A drone's 6.6 kg battery is lowered into a bay by hand. Two alike supports, one on each side, steer it and carry it.

1. Datum: on the frame's top face, 1 mm toward the battery from its edge at the bay wall. Measure u toward the battery along that face, and w up from it. The bay wall is 1° off square to that face and nears the battery on its way down.
2. The battery stands plumb, 13° off square to the top face.
3. A groove in its back, 14.6 mm wide and 5 mm deep, slides over the support. The groove's floor passes through (u 32.7, w 29.8) and (21.9, −17.0).
4. The battery's lip comes to rest on the support. The lip's underside runs from (33, 30) to (4, 36).
5. The frame has an M4 thread at (−16, 0), square to its top face.
6. Full thrust with an empty hopper gives 3.5 g, or about 115 N on each support. The battery's middle lies 46 mm ahead of the groove's floor, and a cross member stops its front 28 mm above the rail's lower end. So the battery also pushes that end back, with up to 115 × 46 / 28 = 190 N on each support.
7. Dust and drizzle; many battery changes a day.
8. Quantity: 40,000 a year.

One piece can do both jobs: a plumb rail in the battery's groove and a level seat under its lip. Both stand 13° askew to the frame, which costs nothing in a moulding. Glass-filled nylon slides against the battery's case, and carries the load, with a radius where the foot meets the body. The 115 N press on the seat's front end, 26 mm ahead of the frame's edge, and the 190 N on the rail's lower end, 11 mm below that edge. Together they turn the guide with 5.1 N m. If the bay wall takes none of that, the screw, 15 mm behind the edge, holds it with 340 N. That would bend the 14 × 4 mm foot to about 71 MPa where its top meets the body, 7.8 mm from the screw. A sharp corner there can double the stress, and moist, this nylon breaks at about 100 MPa, so the foot could crack. A radius of 3 mm therefore leads from the foot into the body. It starts 5.8 mm from the screw, clear of its head, and keeps the peak to about 70 MPa.

The rail is 14 mm wide in a 14.6 mm groove and stops 0.3 mm short of the groove's floor, so the pack slides freely once it is on the rail. It is 48 mm high, long enough to steer the pack before the lip lands. With a square top, the hand would have to find the groove to 0.3 mm. So the sides taper over the top 12 mm to a width of 8 mm, which gives 3.3 mm to each side. The seat narrows to 8 mm with them, and even on its front 2 mm alone, 115 N press with only 7 MPa.

The body hangs 16 mm down the bay wall, and a plate on its back lies on that wall. If a hard knock pushes the guide back, the wall takes it, and the single M4 screw need not resist alone. The screw's foot is 4 mm thick.

Without that plate, only friction would keep the guide from turning on its screw. A tail as narrow as the rail, about 0.4 mm off the wall at its lower edge, would meet it after 3°, when the rail has moved 2.6 mm sideways, and the groove allows 0.3 mm. So the plate is 3 mm thick and 38 mm wide. It lies flat on the wall, along its 1° lean, and is pushed home before the screw is tightened. Its face on the wall is moulded without draft: the body's 0.5° would leave each end 0.17 mm off the wall, and the rail could move 0.4 mm. A gap of 0.1 mm at one end moves the rail by only 0.25 mm. To turn the guide further, a knock must drag the clamped foot toward the battery, and the screw's grip resists that with a lever of 19 mm. On a loose screw, the 0.25 mm of play in its hole would let the rail move 0.7 mm, so the screw has a locking patch.

Both flanks are pocketed, leaving a 2.6 mm web inside a 3 mm rim. That keeps the walls even, and the mould opens to both sides from the web. The screw's hole lies across this pull and is drilled afterwards.

The model, in build123d:

```python
"""Battery guide."""

import math
from build123d import *

BEAM_LEVEL, BEAM_SLOPE = 434, 9
TONGUE_Y = 170
TONGUE_LIFT = 3
FRAME_HALF = 28
BAY_BACK = -268
TILT = {"front": 8, "rear": 4}  # of each end frame against the beams
BATTERY_Y = (-250, -148)
BATTERY_LIP = -274
BATTERY_SEAT = 452
GUIDE_W = 14
GUIDE_DEPTH = 5
DOCK_Y = -284
DOCK_FOOT = 4
CUT = Mode.SUBTRACT
SIDES = (1, -1)
ENDS = ("front", "rear")
FORE = {"front": 1, "rear": -1}
BEAM = Pos(0, 0, BEAM_LEVEL) * Rot(BEAM_SLOPE, 0, 0)
FRAME = {e: BEAM * Pos(0, FORE[e] * TONGUE_Y, TONGUE_LIFT) * Rot(TILT[e], 0, 0) * Pos(0, -FORE[e] * TONGUE_Y) for e in ENDS}


def outline(points, r=0, inset=0):
    """A face through corners (x, y) or (x, y, radius), moved in by inset."""
    spots = [Vector(*p[:2]) for p in points]
    sense = math.copysign(1, sum(a.cross(b).Z for a, b in zip(spots, spots[1:] + spots[:1])))
    runs = []
    for k, here in enumerate(spots):
        come, go = (here - spots[k - 1]).normalized(), (spots[(k + 1) % len(spots)] - here).normalized()
        turn = math.atan2(come.cross(go).Z, come.dot(go))
        left = Vector(0, 0, 1).cross(come + go).normalized()
        here = here + left * (sense * inset / math.cos(turn / 2))
        radius = points[k][2] if len(points[k]) > 2 else r
        radius = radius and max(radius - inset * sense * math.copysign(1, turn), 0.5)
        lead, bulge = radius * math.tan(abs(turn) / 2), math.copysign(radius, turn) * (1 / math.cos(turn / 2) - 1)
        runs.append((here - come * lead, here + left * bulge, here + go * lead) if radius else (here,))
    edges = []
    for run, after in zip(runs, runs[1:] + runs[:1]):
        edges += [Edge.make_three_point_arc(*run)] if len(run) > 1 else []
        edges.append(Edge.make_line(run[-1], after[0]))
    return Face(Wire(edges))


def oblong(x0, x1, y0, y1, r=0):
    return outline([(x0, y0), (x1, y0), (x1, y1), (x0, y1)], r)


def pad(face, z0, z1, draft=0, mode=Mode.ADD, on=Plane.XY):
    """Extrudes a face from z0 to z1; a positive draft narrows it on the way."""
    solid = Solid.extrude(Pos(0, 0, z0) * face, (0, 0, z1 - z0))
    if draft:
        walls = [f for f in solid.faces() if abs(f.normal_at().Z) < 0.5]
        solid = solid.draft(walls, Plane((0, 0, z0), z_dir=(0, 0, z1 - z0)), draft)
    add(on * solid, mode=mode)


def block(x0, x1, y0, y1, z0, z1, r=0, draft=0, mode=Mode.ADD, on=Plane.XY):
    pad(oblong(x0, x1, y0, y1, r), z0, z1, draft, mode, on)


def turned(profile, mode=Mode.ADD, at=(Location(),)):
    """Revolves (radius, z) corners about z."""
    solid = Solid.revolve(Plane.XZ * outline(profile), 360, Axis.Z)
    add([place * solid for place in at], mode=mode)


PITCH = {3: 0.5, 4: 0.7, 5: 0.8, 6: 1, 8: 1.25}


def drilled(holes):
    """Holes (places, d, depth, depth of thread or 0), each down the -z of its place."""
    for places, d, depth, thread in holes:
        core = (d - PITCH[d] if thread else d) / 2
        mouth = [(d / 2, 1), (d / 2, -thread), (core, -thread)] if thread else [(core, 1)]
        turned([(0, 1), *mouth, (core, -depth), (0, -depth - 0.6 * core)], CUT, places)


def upright(end, x, y, z):
    """A level place of the product, in an end frame's own coordinates."""
    return FRAME[end].inverse() * Pos(x, y, z)


def guide_moulding():
    """Drawn across x in the rear frame's coordinates: the brief's datum is at y = -268, z = 28, with u along y and w along z.
    Once fitted, the rail is plumb and the seat level."""
    level = lambda y, z: tuple(upright("rear", 0, y, z).position)[1:]
    rail = BATTERY_Y[0] + GUIDE_DEPTH - 0.3
    body = [level(rail, BATTERY_SEAT), level(BATTERY_LIP + 2, BATTERY_SEAT), (DOCK_Y + 6, FRAME_HALF), (BAY_BACK - 0.3, FRAME_HALF), (BAY_BACK - 0.3, FRAME_HALF - 16), level(rail, BATTERY_SEAT - 48)]
    top = FRAME_HALF + DOCK_FOOT
    foot = [(DOCK_Y - 6, FRAME_HALF), (DOCK_Y + 9, FRAME_HALF), (DOCK_Y + 11.5, top + 6), (DOCK_Y + 7.4, top, 3), (DOCK_Y - 6, top)]  # its radius leads into the body
    wall = Pos(0, BAY_BACK - 2 * FRAME_HALF * math.tan(math.radians(1)), FRAME_HALF) * Rot(1, 0, 0) * Plane.YZ.location  # the leaning bay wall, from its top edge
    with BuildPart() as guide:
        pad(outline(foot), -GUIDE_W / 2, GUIDE_W / 2, on=Plane.YZ)
        for s in SIDES:
            pad(outline(body), 0, s * GUIDE_W / 2, 0.5, on=Plane.YZ)
            pad(outline(body, inset=3), s * 1.3, s * GUIDE_W, -1, CUT, Plane.YZ)
            lead_in = [(s * 3.75, 1), (s * 7.25, -13), (s * 7.25, 1)]  # leaves 8 at the top, and the full width 12 below it
            pad(outline(lead_in), -1, 40, mode=CUT, on=upright("rear", 0, rail, BATTERY_SEAT) * Plane.XZ.location)
            block(-1, 3, -15, -1, 0, s * 19, draft=0.5, on=wall)  # back plate, which keeps the guide from turning
        block(-3, 0, -16, -0.5, -20, 20, mode=CUT, on=wall)  # its face on the wall has no draft
    return guide.part


GUIDE_HOLES = [([Pos(0, DOCK_Y, FRAME_HALF + DOCK_FOOT)], 4.5, DOCK_FOOT + 1, 0)]
blank = guide_moulding()
holes = GUIDE_HOLES

with BuildPart() as part:
    add(blank)
    drilled(holes)

result = part.part
```
